This piece joins the motor to the front of a flying wing and fairs it in. Take x aft from the wing's leading edge, on the shaft's axis in the chord plane.

In front, a motor carrier with a 55 mm rim closes it at x = -116. The carrier's spigot is 52.7 mm across and 10 mm long, with M3 holes at left, right and bottom, at x = -111. The motor is 50 mm across. With its sensor it reaches back to x = -36.

Behind, a socket of 34.2 mm bore starts at x = 17 and is 27.8 mm deep. The wing skins are cut away 40 mm wide, back to x = 14. The wing's crest is 58 mm over the chord plane and its belly 27 mm under it.

Thrust is 110 N at most, torque 2.7 N m. Cooling air comes in through the carrier and must get out again, as must rain. Three leads and a sensor cable run aft into the wing. We build 60 a year, for -20 to 40 C.

The shape goes from a round tube to a blend that wraps a curved leading edge. At 60 a year I print it in PA12 powder, which needs no tool and no draft, and paint it.

The bore is 53 mm, so the carrier slides in with 0.3 mm of play. The outside grows from 56 to 58 mm along the tube, for a wall of 1.5 to 2.5 mm. At x = -5 a floor steps the bore in to 28 mm.

From there a spigot of 34 mm, with a 3 mm wall, reaches x = 40 and sits 23 mm deep in the socket. It takes the motor's loads past the thin skins. The peak torque shears it at only 0.65 MPa. Leads run through its 28 mm bore, and a 1.2 mm chamfer eases it in.

A 30 x 24 mm outlet in the chin lets out air and water ahead of the wing. Each side also has two small vents. The blend stands off the wing by a 0.15 mm bond line. It ends in a 1 mm lip, since a feather edge would not print.

The model, in CadQuery:

```python
"""Nose tube."""

import math
import cadquery as cq

SIDES = (-1, 1)
JOINT, TIP = 325, 1785
BELLY = 27  # depth of the flat underside
OUTER_BELLY = 7
PLAN = [
    (0, 0, 634, 58, BELLY, 150),
    (100, 3, 632, 58, BELLY, 150),
    (200, 14, 619, 56, BELLY, 146),
    (JOINT, 39, 586, 52, BELLY, 135),
    (400, 57, 562, 47.5, 24, 128),
    (500, 84, 520, 39.5, 19, 114),
    (600, 116, 480, 31.5, 14, 98),
    (700, 150, 455, 26, 10.5, 84),
    (800, 185, 448, 23.5, 8.3, 75),
    (875, 211, 454, 22.3, 7.3, 71),
    (950, 237, 470, 21.5, OUTER_BELLY, 70),
    (TIP, 525, 702, 14.5, OUTER_BELLY, 70),
]
REFLEX = (2.38, 3.2, 1.9, 0.8)  # Bernstein weights of the upper surface: crest at 29% of the chord, hollow toward the trailing edge
CHIN = 0.07  # share of the chord over which the underside rounds into the belly
SKIN = 0.8
GLUE = 0.15  # bond line under the skins
SEAM = 0.09  # half the bond line between upper and lower skin
TAIL_T = 0.84  # upright thickness of the lower skin where it ends
TRIM_OVER = 4
MOUTH = 1.2
CLEAR_M3 = 3.4
NOSE_AHEAD, NOSE_BORE = 116, 53
NOSE = [(-NOSE_AHEAD, 28, 28, 28, 28), (-80, 28.5, 28.5, 28.5, 28.5), (-42, 29, 29, 29, 29), (-26, 29, 31.5, 29.2, 29), (-14, 29, 38, 29.6, 29), (-5, 29.5, 48, 30, 29),
        (1, 30, 60, 30.4, 29), (8, 30, 69, 31, 29), (20, 29, 68, 32, 28.6), (34, 26, 52, 33, 27), (48, 18, 28, 32.5, 23)]
NOSE_SECTIONS, NOSE_POINTS = 25, 32
NOSE_LIP = 1  # the blend ends in a lip so thick, and the bond's bead fairs it into the skin
VENTS, VENT_RISE = ((84, 7), (75, 4.5)), 28  # ahead, diameter; degrees above the axis
NOSE_FLOOR_X, NOSE_SPIGOT_D, NOSE_SPIGOT_WALL, NOSE_SPIGOT_X = -5, 34, 3, 40
CHIN_X, CHIN_OUTLET = -25, (30, 24)  # rain and most of the motor's air leave here
SPIGOT_L = 10
NOSE_SCREWS = (90, 180, 270)  # about the shaft, from the top
WINDOW_R = 8


def sin(degrees):
    return math.sin(math.radians(degrees))


def cos(degrees):
    return math.cos(math.radians(degrees))


def steps(start, end, count):
    return [start + (end - start) * k / count for k in range(count + 1)]


def faired(rows, at, straight_end=False):
    """The other columns of a table at any value of its first, on curves that never overshoot the rows."""
    k = max(min(sum(row[0] <= at for row in rows) - 1, len(rows) - 2), 0)
    last, length = len(rows) - 2, rows[k + 1][0] - rows[k][0]
    t = (at - rows[k][0]) / length

    def rate(i, j):
        return (rows[i + 1][j] - rows[i][j]) / (rows[i + 1][0] - rows[i][0])

    def slope(i, j):
        if i == 0:
            return 0
        if i > last - straight_end:
            return rate(last, j)
        a, b = rate(i - 1, j), rate(i, j)
        return 2 * a * b / (a + b) if a * b > 0 else 0

    return [(1 + 2 * t) * (1 - t) ** 2 * rows[k][j] + t * (1 - t) ** 2 * length * slope(k, j) + t * t * (3 - 2 * t) * rows[k + 1][j] + t * t * (t - 1) * length * slope(k + 1, j)
            for j in range(1, len(rows[0]))]


def station(y):
    """Leading edge, trailing edge, crest, belly and tail length."""
    return faired(PLAN, abs(y), straight_end=True)


def contour(y, face, u):
    """x and distance from the chord plane. u runs from 0 to 1 above; below from 0 to 3, over chin, belly and tail."""
    lead, trail, crest, belly, tail = station(y)
    chord = trail - lead
    if face > 0:
        s = u * u
        fullness = sum(math.comb(3, k) * w * s**k * (1 - s) ** (3 - k) for k, w in enumerate(REFLEX))
        return lead + chord * s, SEAM + crest * u * (1 - s) * fullness + SKIN * s
    if u < 1:
        return lead + CHIN * chord * (1 - cos(90 * u)), SEAM + (belly - SEAM) * sin(90 * u)
    if u < 2:
        return lead + CHIN * chord + (chord * (1 - CHIN) - tail) * (u - 1), belly
    t = u - 2
    return trail - tail * (1 - t), belly - (belly - TAIL_T - SEAM) * (1.5 * t * t - 0.5 * t**3)


def surface(y, face, u, inset):
    """x and z of a point that lies so far under the outer surface."""
    (x, h), (xa, ha), (xb, hb) = (contour(y, face, u + step) for step in (0, -1e-5, 1e-5))
    run = math.hypot(xb - xa, hb - ha)
    return x + inset * (hb - ha) / run, face * (h - inset * (xb - xa) / run)


def u_over(x, y, face, inset):
    """u of that surface over a point of the plan."""
    low, high = 0, 1 if face > 0 else 3
    for _ in range(30):
        u = (low + high) / 2
        low, high = (u, high) if surface(y, face, u, inset)[0] < x else (low, u)
    return u


def height(x, y, face, inset):
    """z of that surface over a point of the plan."""
    return surface(y, face, u_over(x, y, face, inset), inset)[1]


def surface_edges(y, face, inset):
    """The aerofoil's curves from the leading edge aft."""
    def curve(start, end, shares):
        points = [surface(y, face, start + (end - start) * share, inset) for share in shares]
        return cq.Edge.makeSpline([cq.Vector(x, y, z) for x, z in points], parameters=shares)

    if face > 0:
        return [curve(0, 1, [share**1.3 for share in steps(0, 1, 20)])]
    chin, tail = curve(0, 1, steps(0, 1, 10)), curve(2, 3, steps(0, 1, 6))
    return [chin, cq.Edge.makeLine(chin.endPoint(), tail.startPoint()), tail]


def band(outer, inner):
    """A closed wire from two runs of curves."""
    aft = cq.Edge.makeLine(outer[-1].endPoint(), inner[-1].endPoint())
    fore = cq.Edge.makeLine(inner[0].startPoint(), outer[0].startPoint())
    return cq.Wire.assembleEdges([*outer, aft, *inner[::-1], fore])


NOSE_ANGLES = steps(0, 360, NOSE_POINTS)[:-1]


def nose_point(x, a):
    """On a round tube that flares sideways into the leading edge."""
    radius, half_width, top, bottom = faired(NOSE, x)
    return x, -sin(a) * (radius + (half_width - radius) * abs(sin(a)) ** 3), -cos(a) * (top + bottom) / 2 + (top - bottom) / 2 * cos(a) ** 2


def nose_ring(points):
    edge = cq.Edge.makeSpline([cq.Vector(*p) for p in points], periodic=True, parameters=steps(0, 1, NOSE_POINTS))
    return cq.Wire.assembleEdges([edge])


def lip_point(a, inset):
    """So far under the wing's surface, where the blend over it has thinned to its lip."""
    low, high, proud = NOSE_FLOOR_X, NOSE[-1][0], GLUE + NOSE_LIP
    for _ in range(20):
        x, y, z = nose_point((low + high) / 2, a)
        face = 1 if z > 0 else -1
        thicker = x < station(y)[0] - proud or abs(z) > abs(height(x, y, face, -proud))
        low, high = (x, high) if thicker else (low, x)
    x, z = surface(y, face, u_over(x, y, face, -proud), inset)
    return x, y, z


def ahead_of_lip():
    """All that is kept of the nose: its wall crosses the blend at the lip, square to the skin."""
    over, under = ([lip_point(a, inset) for a in NOSE_ANGLES] for inset in (-TRIM_OVER, TRIM_OVER))
    front = [(-NOSE_AHEAD - TRIM_OVER, 2 * y, 2 * z) for _, y, z in over]
    back = [(NOSE[-1][0], y / 2, z / 2) for _, y, z in under]
    return cq.Solid.makeLoft([nose_ring(points) for points in (front, over, under, back)], True)


outside = cq.Solid.makeLoft([nose_ring([nose_point(x, a) for a in NOSE_ANGLES]) for x in steps(NOSE[0][0], NOSE[-1][0], NOSE_SECTIONS)])
kept = ahead_of_lip()
wing = cq.Solid.makeLoft([band(surface_edges(y, 1, -GLUE), surface_edges(y, -1, -GLUE)) for y in steps(-100, 100, 8)])

bore = cq.Workplane("YZ", origin=(-NOSE_AHEAD, 0, 0)).circle(NOSE_BORE / 2).extrude(NOSE_AHEAD + NOSE_FLOOR_X)
nose = cq.Workplane(obj=outside).intersect(kept).cut(bore).cut(wing)

# the spigot takes the motor's loads into the wing's socket
floor = cq.Workplane("YZ", origin=(NOSE_FLOOR_X, 0, 0))
spigot = floor.circle(NOSE_SPIGOT_D / 2).extrude(NOSE_SPIGOT_X - NOSE_FLOOR_X).faces(">X").edges().chamfer(MOUTH)
socket = floor.circle(NOSE_SPIGOT_D / 2 - NOSE_SPIGOT_WALL).extrude(NOSE_SPIGOT_X - NOSE_FLOOR_X)
nose = nose.union(spigot).cut(socket)

outlet = cq.Workplane("XY", origin=(CHIN_X, 0, 0)).rect(*CHIN_OUTLET).extrude(-NOSE_BORE).edges("|Z").fillet(WINDOW_R)
nose = nose.cut(outlet)

holes = [(ahead, side * (90 - VENT_RISE), d) for ahead, d in VENTS for side in SIDES]
holes += [(NOSE_AHEAD - SPIGOT_L / 2, angle, CLEAR_M3) for angle in NOSE_SCREWS]
for ahead, angle, d in holes:
    drill = cq.Workplane("XY").circle(d / 2).extrude(NOSE_BORE)
    nose = nose.cut(drill.rotate((0, 0, 0), (1, 0, 0), angle).translate((-ahead, 0, 0)))

result = nose
```
